Four router spindles hang side by side on one bar, which a vertical slide carries. Design the bar.

Datum: centre of the bar's rear face; x along it, z up.
- Slide plate behind: M5 threads at x = ±30 and ±160, z = ±27.5. Screws can only come from the front.
- Two struts from above: M6 studs at x = ±313, 7.5 ahead of the rear face, 50 above the middle.
- Four spindle clamps in front, 124 wide and 76 high, with M6 screws in two rows at z = ±27.5. The user sets them anywhere along the bar with a key; the outer spindles go out to x = ±408.

Each cutter tip is 148 below the bar's middle and takes 100 N fore and aft. It may move only a few hundredths of a millimetre from the bar's own give. Keep it light, as it is lifted with every stroke. 150 a year.

Clamps that slide anywhere call for T-slots along the full length, and twist calls for closed hollows. Extrusion gives both at once, and 141 m a year of 6063-T6 justifies a die. The bar is 940 mm long, so it just holds the outer clamps, and 100 x 50 mm in section.

Two slots, 9 mm wide and 55 mm apart, take M6 slot nuts. Behind them lie three closed cells. An outer cutter twists the bar with 14.8 N m over 248 mm from the last screw; the tip moves about 0.02 mm. Bending adds under 0.01 mm.

Eight M5 screws hold the bar to the slide. Their 8.5 mm heads pass through the slot and a 9 mm hole in the web, and bear on the 13 mm rear wall. That wall is also thick enough for the struts' M6 threads, drilled down into it from the top.

The model, in CadQuery:

```python
"""Crossbar. The origin is the centre of its front face; y runs back, so the brief's datum, the rear face, lies at y = 50."""

import math
import cadquery as cq

SIDES = (-1, 1)
PITCH = {3: 0.5, 4: 0.7, 5: 0.8, 6: 1, 8: 1.25, 10: 1.5, 12: 1.75, 16: 2}
TAP_DRILL = {3: 2.5, 4: 3.3, 5: 4.2, 6: 5, 8: 6.8, 10: 8.5, 12: 10.2, 16: 14}
CLEARANCE = {3: 3.4, 4: 4.5, 5: 5.5, 6: 6.6, 8: 9, 10: 11, 12: 13.5}
SLOT_W = 9
SLOT_ROOM_W = 15
SLOT_ROOM_H = 7
CROSSBAR_L, CROSSBAR_H, CROSSBAR_D, CROSSBAR_SLOTS = 940, 100, 50, 55
CROSSBAR_LIP, CROSSBAR_FLOOR, CROSSBAR_SCREW_US = 4, 13, (-160, -30, 30, 160)
CROSSBAR_WEB, CELL_H, MID_CELL_H, CELL_R = 8, 23, 18, 3  # three closed cells take the twist from the outer spindles
STRUT_U = 158
STRUT_T = 15
STRUT_STUD = 155


def row(count, pitch):
    return [(k - (count - 1) / 2) * pitch for k in range(count)]


CROSSBAR_HOLES = [(u, z) for u in CROSSBAR_SCREW_US for z in row(2, CROSSBAR_SLOTS)]
CROSSBAR_TAPS = [(s * (STRUT_U + STRUT_STUD), CROSSBAR_D - STRUT_T / 2, CROSSBAR_H / 2) for s in SIDES]


def bore_back(y, d, depth):
    return cq.Workplane("XZ", origin=(0, y, 0)).pushPoints(CROSSBAR_HOLES).circle(d / 2).extrude(-depth)


def blind(m, deep):
    """A tapped hole with its mouth at the origin, drilled down."""
    r, drilled = TAP_DRILL[m] / 2, deep + math.ceil(3 * PITCH[m])
    return (
        cq.Workplane("XZ")
        .polyline([(0, 0), (m / 2, 0), (m / 2, -deep), (r, -deep), (r, -drilled), (0, -drilled - 0.6 * r)])
        .close()
        .revolve(360, (0, 0), (0, 1))
    )


def cell(depth, height):
    return cq.Workplane("XY").box(CROSSBAR_L, depth, height).edges("|X").fillet(CELL_R)


front, back = CROSSBAR_LIP + SLOT_ROOM_H + CROSSBAR_WEB, CROSSBAR_D - CROSSBAR_FLOOR

bar = (
    cq.Workplane("XY")
    .box(CROSSBAR_L, CROSSBAR_D, CROSSBAR_H, centered=(True, False, True))
    .edges("|X")
    .fillet(1.5)
)

slots = (
    cq.Workplane("YZ")
    .pushPoints([(0, z) for z in row(2, CROSSBAR_SLOTS)])
    .rect(2 * CROSSBAR_LIP, SLOT_W)
    .extrude(CROSSBAR_L / 2, both=True)
)
rooms = (
    cq.Workplane("YZ")
    .pushPoints([(CROSSBAR_LIP + SLOT_ROOM_H / 2, z) for z in row(2, CROSSBAR_SLOTS)])
    .rect(SLOT_ROOM_H, SLOT_ROOM_W)
    .extrude(CROSSBAR_L / 2, both=True)
)
bar = bar.cut(slots).cut(rooms)

for z in row(2, CROSSBAR_SLOTS):
    bar = bar.cut(cell(back - front, CELL_H).translate((0, (front + back) / 2, z)))
bar = bar.cut(cell(CROSSBAR_D - 2 * CROSSBAR_FLOOR, MID_CELL_H).translate((0, CROSSBAR_D / 2, 0)))

bar = bar.cut(bore_back(CROSSBAR_LIP + SLOT_ROOM_H, SLOT_W, CROSSBAR_WEB))  # the screws' heads pass through these
bar = bar.cut(bore_back(back, CLEARANCE[5], CROSSBAR_FLOOR))
for mouth in CROSSBAR_TAPS:
    bar = bar.cut(blind(6, 14).translate(mouth))

result = bar
```
